Between the hips of a small humanoid, two spacers hang from the chassis. A silver cover is to close this space under the torso without touching the moving legs.

Datum: middle of the shoulder axis, x to the side, y to the back, z up.
- Torso underside: z = -55.
- Spacers: 4 mm hexagons with M2 threads, lower ends at x = 0, y = 4 and 16, z = -82.5. Fix from below; screw heads must not stand out.
- Hip servos' round guards: 17.3 mm in radius about x = ±29, z = -80, from y = -4 to 24. Their upper ends are cut off at z = -70.
- Above the guards, the servos' cradles run on up into the torso, their inner edges at x = ±18.
- Each leg's bracket turns about the same axis, 23 mm wide, its web 22 mm below the axis. It swings up to 30 degrees inward.
- Volume: 5,000 a year. Load: handling only.

The guards leave only 23 mm between them at axis height, while the torso above is wide. So the cover is a hollow cup, 34.6 mm wide at the top, that lets the guards in through its sides. Above them it clears each cradle by 0.7 mm.

Each side opening starts 10.4 mm from the middle, 1.3 mm short of the guard, and ends at z = -69.4, 0.6 mm above it. Below z = -73 the body tapers to 19.6 mm wide, which leaves the inward-swinging bracket its room. Front and back curve in as well, from 60 mm deep at the top to 44 at the bottom.

It is injection moulded in PC-ABS with 1.4 mm walls and painted. Drawn downward, it needs no slides, because nothing of the cover lies below the side openings and the cavity can form them. Two wells in the floor rise to the spacers' ends. Each has a 1.5 mm seat, and the screw heads lie sunk inside.

The model, in FreeCAD:

```python
"""Pelvis cover. Hangs between the hip roll servos on two spacers."""

import math
import FreeCAD as App
import Part
from FreeCAD import Vector

Z = Vector(0, 0, 1)
SIDES = (1, -1)
FAR = 90  # outlines are extruded so far each way, well past the cover
WALL = 1.4
DRAFT = 0.7
CLEAR = 2.2
WELL_D, WELL_BOSS, WELL_FLOOR = 4.4, 6.8, 1.5
GUARD_END = 10
CRADLE_OUT = 37.5  # from the hip servos' axis up to the chassis, where the spacers start
HIP_Y = 10
HIP_DROP = 80
TORSO_FLOOR = -55
PELVIS_HALF, PELVIS_KNEE, PELVIS_FOOT, PELVIS_END, PELVIS_TOP_Y, PELVIS_END_Y, PELVIS_GAP = 17.3, -73, 9.8, -87.3, 30, 21.5, 20
PELVIS_SCREWS, SPACER_LONG = (HIP_Y - 6, HIP_Y + 6), 40
FLOOR_Z = CRADLE_OUT - HIP_DROP


def point(axis, u, v, w):
    """The point (u, v) of the plane that stands at w on an axis."""
    return Vector(*{"x": (w, u, v), "y": (u, w, v), "z": (u, v, w)}[axis])


def sketch(points, axis="z", w=0):
    """A face through corners (u, v) or (u, v, radius)."""
    spots, turns = [point(axis, *p[:2], w) for p in points], []
    for k, here in enumerate(spots):
        back, on = (spots[k - 1] - here).normalize(), (spots[(k + 1) % len(spots)] - here).normalize()
        r, half = (points[k][2] if len(points[k]) > 2 else 0), back.getAngle(on) / 2
        run = r / math.tan(half)
        middle = here + (back + on).normalize() * (r / math.sin(half) - r) if r else None
        turns.append((here + back * run, middle, here + on * run))
    edges = []
    for (start, middle, end), following in zip(turns, turns[1:] + turns[:1]):
        if middle is not None:
            edges.append(Part.Arc(start, middle, end).toShape())
        if (following[0] - end).Length > 1e-5:
            edges.append(Part.LineSegment(end, following[0]).toShape())
    return Part.Face(Part.Wire(edges))


def inset(points, by):
    """The outline moved inward all round."""
    spots = [Vector(p[0], p[1], 0) for p in points]
    hand = math.copysign(1, sum(a.cross(b).z for a, b in zip(spots, spots[1:] + spots[:1])))
    moved = []
    for k, here in enumerate(spots):
        a, b = (here - spots[k - 1]).normalize(), (spots[(k + 1) % len(spots)] - here).normalize()
        to = here + Z.cross(a + b) * (hand * by / (1 + a.dot(b)))
        r = points[k][2] if len(points[k]) > 2 else 0
        moved.append((to.x, to.y, max(r - by * hand * math.copysign(1, a.cross(b).z), 0.3) if r else 0))
    return moved


def box(u0, u1, v0, v1, r=0):
    return [(u0, v0, r), (u1, v0, r), (u1, v1, r), (u0, v1, r)]


def flipped(points, side=-1):
    return [(side * p[0], *p[1:]) for p in points][::side]


def both(half):
    """A symmetric outline from its right half."""
    return half + flipped(half)


def lean(depth, draft=DRAFT):
    return abs(depth) * math.tan(math.radians(draft))


def stack(sections, axis):
    """A ruled loft through (station, outline) pairs."""
    return Part.makeLoft([sketch(points, axis, w).OuterWire for w, points in sections], True, True)


def pad(points, axis, start, end, draft=0):
    """An outline extruded along an axis; with draft it narrows toward the end."""
    if draft:
        return stack([(start, points), (end, inset(points, lean(end - start, draft)))], axis)
    return sketch(points, axis, start).extrude(point(axis, 0, 0, end - start))


def pegs(spots, d, axis, start, end, draft=0):
    """Round bosses or holes at (u, v) along an axis; with draft they narrow toward the end."""
    way, long = point(axis, 0, 0, end - start).normalize(), abs(end - start)
    feet = [point(axis, u, v, start) for u, v in spots]
    if draft:
        return [Part.makeCone(d / 2, d / 2 - lean(long, draft), long, p, way) for p in feet]
    return [Part.makeCylinder(d / 2, long, p, way) for p in feet]


def wells(body, spots, axis, face, foot, inside):
    """Sunk screw seats: a tube from within the wall to foot, its inner end, bored from the face."""
    floor = foot + math.copysign(WELL_FLOOR, face - foot)
    body = body.multiFuse(pegs(spots, WELL_BOSS + 2 * lean(foot - inside), axis, inside, foot, DRAFT))
    body = body.cut(pegs(spots, WELL_D + 2 * lean(floor - face), axis, face, floor, DRAFT))
    return body.cut(pegs(spots, CLEAR, axis, floor, foot))


PELVIS_TOP = TORSO_FLOOR - 0.1
PELVIS_WINDOW, PELVIS_LINTEL = box(PELVIS_FOOT + 0.6, 30, HIP_Y - PELVIS_GAP, HIP_Y + PELVIS_GAP), GUARD_END + 0.6 - HIP_DROP
PELVIS_SEAT = FLOOR_Z - SPACER_LONG


def pelvis_body(wall=0):
    front = both([(PELVIS_FOOT, PELVIS_END, 1.5), (PELVIS_HALF - 0.3, PELVIS_KNEE, 3), (PELVIS_HALF, PELVIS_TOP + wall)])
    side = both([(PELVIS_END_Y, PELVIS_END - 1), (PELVIS_TOP_Y - 1, -70, 50), (PELVIS_TOP_Y, PELVIS_TOP + 2)])
    side = [(HIP_Y + y, z, r) for y, z, r in inset(side, wall)]
    return pad(inset(front, wall), "y", -FAR, FAR).common(pad(side, "x", -FAR, FAR))


p = pelvis_body().cut(pelvis_body(WALL))
for s in SIDES:  # the hip roll servos' guards reach in through both sides
    p = p.cut(pad(flipped(PELVIS_WINDOW, s), "z", PELVIS_LINTEL, PELVIS_END - 1, -DRAFT))
p = wells(p, [(0, y) for y in PELVIS_SCREWS], "z", PELVIS_END, PELVIS_SEAT, PELVIS_END + WALL / 2)

result = p.removeSplitter()
Part.show(result)
```
